One driven wheel of a small robot needs its axle. The wheel runs between two rails, and its motor sits on the inner rail.

Distances are from the inner rail's inboard face, positive outward:
- motor socket, 3.3 mm square, from −12 to −3 mm;
- round plastic bearings of 4.4 mm bore, at 1.2 to 7.55 mm and 77.4 to 83.75 mm;
- wheel hub with a 3.3 mm square bore, from 27.6 to 56.2 mm;
- two collars with set screws, outboard of the hub;
- outer rail's flanges, which shield the axle's end, out to 90.2 mm.

The motor gives 1.67 N m at stall and turns at 100 rpm. The wheel, of radius 50.8 mm, carries up to 28 N and may take as much sideways at the floor. Students push the axle through all of these by hand. The kit's shafts are 3.18 mm square. 1,000 a year.

A square bar drives the wheel with no key and gives the set screws a flat to press on. Rounding the corners by 0.3 mm brings it to 4.25 mm across them, so the same bar turns freely in the 4.4 mm round bearings.

At stall, torsion is 1,670 / (0.208 × 3.18³) = 250 MPa. The 28 N near mid-span add about 100 MPa of bending, and as much sideways at the floor another 130 MPa. Together that makes some 490 MPa, which cold-drawn C45 bears without hardening.

From 0.5 mm short of the socket's floor to the far side of the outer bearing takes 95.3 mm. The shaft is 101.6 mm long, eight grid pitches, and so stands 6.35 mm beyond that bearing but ends 0.1 mm inside the flanges' edges. Nine pitches, 114.3 mm, are too long: the end would turn in the open 12.6 mm outside the outer rail's flanges, where it can catch fingers or clothes and be bent by a knock.

Both ends are turned at 45 degrees down to 2.2 mm, so that they find the bores when pushed in blind. The bar is sawn to length, pointed, tumbled and zinc plated.

The model, in CadQuery:

```python
"""Wheel shaft, along z. Its motor end is on z = 0, which lies 11.5 mm inboard of the inner rail's inboard face."""

import cadquery as cq

SHAFT, SHAFT_CORNER, SHAFT_POINT = 3.18, 0.3, 2.2  # both ends are turned at 45 degrees down to the point's diameter
SHAFTS = {"Pinion shaft": 63.5, "Cross shaft": 88.9, "Wheel shaft": 101.6}  # the wheel shaft ends inside the outer rail's flanges
length = SHAFTS["Wheel shaft"]

run = SHAFT - SHAFT_POINT / 2
turned = (
    cq.Workplane("XZ")
    .polyline([(0, 0), (SHAFT_POINT / 2, 0), (SHAFT, run), (SHAFT, length - run), (SHAFT_POINT / 2, length), (0, length)])
    .close()
    .revolve(360, (0, 0, 0), (0, 1, 0))
)

result = (
    cq.Workplane("XY")
    .rect(SHAFT, SHAFT)
    .extrude(length)
    .edges("|Z")
    .fillet(SHAFT_CORNER)
    .intersect(turned)
)
```
